Each side of a delivery vehicle has a doorway closed by two leaves. This part is the forward leaf's panel. Datum: middle of the doorway's lower edge; y toward the hinges, z up, in mm.

- Doorway: jamb at y 461, height 575, corner radius 3. The other leaf ends at y −1.
- The panel lies flush with the wall around it.
- Two hinges outside, 4.8 rivets at y 445, z 48, 82, 478 and 512.
- A snap-in pull at y 66, z 281 needs a 28 x 134 hole in sheet of up to 2, with square edges to grip.
- Stiffening channels are welded to its back.
- The other leaf keeps it shut; it has no latch.
- Hands, rain, a 200 N pull at the free edge.
- 200 a year, for left and right.

The channels behind give the stiffness, so the panel itself can be a flat sheet. 5052 at 1.9 mm suits the pull's barbs and welds to the channels.

It measures 457.5 x 570 mm, which leaves 2.5 mm to the jamb, to the sill and lintel edges, and to the other leaf. Flat and without a front or back, the same panel serves both sides of the vehicle.

It is laser cut. Fingers meet the outer edge every time the door opens, so the router breaks it by 0.3 mm on both faces. The hole for the pull stays sharp, because the barbs catch there and the pull's rim covers it.

The 4.9 mm rivet holes are drilled after welding, through panel and channel together, so they cannot miss each other. Paint comes last.

The model, in build123d:

```python
"""Front door, drawn flat: x is the brief's y, y is the height above the floor (the brief's z + 447), and z is the thickness."""

from build123d import *

SKIN = 1.9
RIVET_HOLE = 4.9
EDGE_BREAK = 0.3  # chamfer on the cut edges of the large sheets that a hand meets; small ones are tumbled
DOOR_Y, DOOR_LOW, DOOR_TOP, DOOR_GAP = 460, 447, 1022, 2.5
HINGE_ZS = (512, 942)
HINGE_RIVET = (15, 17)
PULL, PULL_Y, PULL_Z = (34, 140), 66, 728
LATCH = (24, 86)
LATCH_Y = -36
LATCH_STUD = 19
DOOR_RIVET_Y = DOOR_Y - HINGE_RIVET[0]
UP = (0, 0, 1)
SIGNS = (-1, 1)


def rounded(corners, plane=Plane.XY):
    """A polygon of corners (x, y) or (x, y, radius)."""
    with BuildSketch(plane) as outline:
        with BuildLine():
            Polyline([c[:2] for c in corners], close=True)
        make_face()
        for x, y, *radius in corners:
            if radius and radius[0]:
                fillet(outline.vertices().sort_by_distance((x, y, 0))[0], radius[0])
    return outline.sketch


def discs(points, d, plane=Plane.XY):
    """Round holes or pins of one size."""
    with BuildSketch(plane) as pattern:
        with Locations(*points):
            Circle(d / 2)
    return pattern.sketch


def hinge_rivets(y):
    return [(y, z + b * HINGE_RIVET[1]) for z in HINGE_ZS for b in SIGNS]


edge = EDGE_BREAK
end = 1
latches = ()
edge = edge

a, b, low, top = end * DOOR_GAP / 2, end * (DOOR_Y - DOOR_GAP / 2), DOOR_LOW + DOOR_GAP, DOOR_TOP - DOOR_GAP
with BuildPart() as leaf:
    extrude(rounded([(a, low, 2), (b, low, 2), (b, top, 2), (a, top, 2)]), amount=SKIN, dir=UP)
    if edge:  # the cut-outs stay square: their fittings cover them, and the pull's barbs catch there
        chamfer(leaf.edges().filter_by(Plane.XY), edge)
    with BuildSketch():
        with Locations((end * PULL_Y, PULL_Z)):
            RectangleRounded(PULL[0] - 6, PULL[1] - 6, 2)
        for z in latches:
            with Locations((LATCH_Y, z)):
                SlotOverall(LATCH[1] + 0.4, LATCH[0] + 0.4, rotation=90)
                with GridLocations(2 * LATCH_STUD, 0, 2, 1):
                    Circle(2)  # M4 clinch studs
    extrude(amount=SKIN, mode=Mode.SUBTRACT)
    extrude(discs(hinge_rivets(end * DOOR_RIVET_Y), RIVET_HOLE), amount=SKIN, mode=Mode.SUBTRACT)

result = leaf.part
```
